- Housing for the right-hand controls at the front of a machine's table. 40 a year.
- Floor: the flat end of a steel table arm. The tray leaves 178.5 mm from the arm's front end and 103.5 mm from its outer edge.
- Datums: the arm's front end, and a middle line 51.5 mm from its outer edge.
- Three 22 mm devices point up on the middle line: start at 48 mm, reset at 97, emergency stop at 139. Start and stop have 40 mm heads.
- Their contact blocks, 36 × 24 mm, hang 44 mm below the panel. The wires come up through the arm and need 35 mm below the blocks.
- Two M5 screws come up through the arm at 17 and 161 mm, 30 mm outward of the middle line. Each enters a threaded tab, 30 × 30 × 5 mm, inside.
- Stop may be struck. Dry hall.

At 40 a year no mould pays, so the box is folded from one laser-cut blank of 2 mm DC01. Ends and sides are bent down from the top, and the corners are welded and dressed.

- **Height 83 mm:** 2 mm of sheet and 44 mm of contact block leave 37 mm for the wires.
- **Top 64 mm wide:** it leaves 12 mm on each side of a 40 mm button head.
- **Foot 103 mm wide:** the threaded tabs reach 45 mm from the middle line. A straight box as narrow as the top would end at 32 mm, so the sides lean out by 13°.
- **Length 178 mm:** it fills the place up to the tray with 0.5 mm to spare, and leaves 19 mm behind the stop button's head.

The devices sit in 22.3 mm holes. The box stands on its two ends, with the sides clear of the arm so that they can't make it rock. The sheet leans, so a side's inner edge hangs 2 × sin 13.4° = 0.46 mm lower than its outer edge. With the outer edge 0.5 mm above the arm, the inner one would clear it by 0.04 mm, less than folding can hold. So the outer edge lies 1 mm up, and the inner edge clears the arm by 0.54 mm.

The part in CadQuery (millimetres):

```python
"""Far button box."""

import cadquery as cq

SHEET = 2  # the box's sheet, t; inside bend radius 1 t
BEND = 2 * SHEET  # outside bend radius
DEVICE_HOLE = 22.3  # IEC 60947-5-1
TABLE_X = 60
TABLE_L = 597
TABLE_END = TABLE_X + TABLE_L
BOX_LS = (132, 178)
BOX_BASE = 103
BOX_TOP = 64
BOX_H = 83
SIDE_UP = 1  # from the arm to the sides' outer edges; the sheet leans, and its inner edges hang 0.46 lower
START_X, RESET_X, STOP_X = 609, 560, 518  # places of the buttons from the arm's rear end; its front end is at TABLE_END
ALONG_X, ALONG_Y = "YZ", "ZX"  # places on them are (y, z) and (z, x)


def folded(plane, *corners, t=SHEET):
    """Section of a bent sheet through its outside corners, anticlockwise, with an inside radius of 1 t."""
    outer = [cq.Vector(*c) for c in corners]
    normals = [cq.Vector(0, 0, 1).cross(b - a).normalized() for a, b in zip(outer, outer[1:])]
    bends = []
    for corner, m, n in zip(outer[1:], normals, normals[1:]):
        centre = corner + (m + n) * (2 * t / (1 + m.dot(n)))
        bends.append((centre, (m, (m + n).normalized(), n)))

    section = plane.moveTo(outer[0].x, outer[0].y)
    for centre, ways in bends:
        start, middle, end = [centre - way * (2 * t) for way in ways]
        section = section.lineTo(start.x, start.y).threePointArc(middle, end)
    last = outer[-1] + normals[-1] * t
    section = section.lineTo(outer[-1].x, outer[-1].y).lineTo(last.x, last.y)
    for centre, ways in reversed(bends):
        end, middle, start = [centre - way * t for way in ways]
        section = section.lineTo(start.x, start.y).threePointArc(middle, end)
    first = outer[0] + normals[0] * t
    return section.lineTo(first.x, first.y).close()


def button_box(length, button_xs):
    """Bent from one blank; the corners are welded and dressed. The origin is under the middle of its front end."""
    lean = (BOX_BASE - BOX_TOP) / 2 / BOX_H
    foot, head = BOX_BASE / 2 - SHEET - 0.2, BOX_TOP / 2 - SHEET - 0.2 + lean * (BEND + 1)
    relief = BOX_H - BEND - lean * BOX_TOP / 2
    relief_top = relief + lean * BOX_BASE

    body = folded(
        cq.Workplane(ALONG_X).workplane(offset=-length),
        (BOX_BASE / 2, SIDE_UP), (BOX_TOP / 2, BOX_H), (-BOX_TOP / 2, BOX_H), (-BOX_BASE / 2, SIDE_UP),
    ).extrude(length)
    for x in (-BEND, -length):
        body = body.cut(
            cq.Workplane(ALONG_X)
            .workplane(offset=x)
            .polyline([(0, relief), (BOX_BASE, relief_top), (-BOX_BASE, relief_top)])
            .close()
            .extrude(BEND)
        )
    body = body.union(
        folded(
            cq.Workplane(ALONG_Y).workplane(offset=BEND - BOX_TOP / 2),
            (0, -length), (BOX_H, -length), (BOX_H, 0), (0, 0),
        ).extrude(BOX_TOP - 2 * BEND)
    )
    for x in (-SHEET, -length):
        body = body.union(
            cq.Workplane(ALONG_X)
            .workplane(offset=x)
            .polyline([(-foot, 0), (foot, 0), (head, BOX_H - BEND - 1), (-head, BOX_H - BEND - 1)])
            .close()
            .extrude(SHEET)
        )
    buttons = (
        cq.Workplane("XY")
        .workplane(offset=BOX_H - SHEET)
        .pushPoints([(x - TABLE_END, 0) for x in button_xs])
        .circle(DEVICE_HOLE / 2)
        .extrude(SHEET)
    )
    return body.cut(buttons)


result = button_box(BOX_LS[1], (START_X, RESET_X, STOP_X))
```
